Two round motor-drive boards, 58 mm across, lie back to back in a robot's shoulder and give off up to 7 W together. This part carries them and takes their heat to the housing. A connector fixes the boards 7 mm apart. In the boards' plane, from their centre, they have M3 holes on a 50 mm circle at 90°, 210° and 330°. Three motor pins pass at x = 0, y = 13.1 mm, spaced 3.5 mm along Y, with the hot transistors round them. The connector, 24 × 4 mm, is centred at y = −19 mm. A cable bush, 10 mm across, runs through the middle. The housing offers two M3 lugs, 11 mm wide, at radius 45 mm and ±68° from X. Yearly need: 800.

Heat has to travel sideways from the transistors to two lugs, so I choose 6061-T6 aluminium, which conducts at about 167 W/mK. A 3 mm plate in the 7 mm space leaves 2 mm on each side for soft insulating pads, which close round the components.

Two ears, as wide as the lugs, reach out to them. From the disc's edge to a screw is 16 mm. Even if all 7 W left by the nearer ear, that neck would cost 7 × 0.016 / (167 × 0.000033) = 20 K; shared, it is less. Fillets of 3.5 mm widen the ears' roots.

Three bosses, 6.5 mm across, stand 2 mm proud on both faces and set the boards' distance, so the pads are squeezed evenly. These two-sided bosses are why it is milled and not cut from sheet. Windows clear the live pins and the connector, and a 10.1 mm bore takes the bush.

CAD program (CadQuery, mm):

```python
"""Large heat plate."""

import math
import cadquery as cq

CLEAR = {2: 2.4, 2.5: 2.9, 3: 3.4, 4: 4.5, 6: 6.6, 8: 9}
BOARD_D = 58
BOARD_PCD = 50
BOARD_START = 90
HEAT_T = 3
HEAT_GAP = 2
HEAT_BOSS = 6.5
HEAT_FILLET = 3.5
PIN_WINDOW = (4.4, 12.4)
HEADER_WINDOW = (28, 7)
PLATE_BORE = 10.1
STACK_Y = -19
MOTOR_Y = 13.1
EAR_ANGLE, EAR_R, EAR = 68, 45, 11  # heat plate


def ear_places():
    """The two lugs that the heat plate is screwed to."""
    angle = math.radians(EAR_ANGLE)
    return [(EAR_R * math.cos(angle), side * EAR_R * math.sin(angle)) for side in (1, -1)]


def heat_outline():
    plan = cq.Workplane("XY").circle(BOARD_D / 2).extrude(HEAT_T)
    for side in (1, -1):
        ear = (
            cq.Workplane("XY")
            .transformed(rotate=(0, 0, side * EAR_ANGLE))
            .center(EAR_R / 2, 0)
            .slot2D(EAR_R + EAR, EAR)
            .extrude(HEAT_T)
        )
        plan = plan.union(ear)
    return (
        plan.edges("|Z")
        .filter(lambda e: abs(math.hypot(e.Center().x, e.Center().y) - BOARD_D / 2) < 0.01 and abs(e.Center().y) > 1)
        .fillet(HEAT_FILLET)
    )


bosses = (
    cq.Workplane("XY")
    .workplane(offset=-HEAT_GAP)
    .polarArray(BOARD_PCD / 2, BOARD_START, 360, 3)
    .circle(HEAT_BOSS / 2)
    .extrude(HEAT_T + 2 * HEAT_GAP)
)

holes = (
    cq.Workplane("XY")
    .workplane(offset=-HEAT_GAP)
    .polarArray(BOARD_PCD / 2, BOARD_START, 360, 3)
    .circle(CLEAR[3] / 2)
    .pushPoints(ear_places())
    .circle(CLEAR[3] / 2)
    .extrude(HEAT_T + 2 * HEAT_GAP)
)

windows = (
    cq.Workplane("XY")
    .circle(PLATE_BORE / 2)
    .moveTo(0, MOTOR_Y)
    .slot2D(PIN_WINDOW[1], PIN_WINDOW[0], 90)
    .moveTo(0, STACK_Y)
    .slot2D(*HEADER_WINDOW)
    .extrude(HEAT_T)
)

result = heat_outline().union(bosses).cut(holes).cut(windows)
```
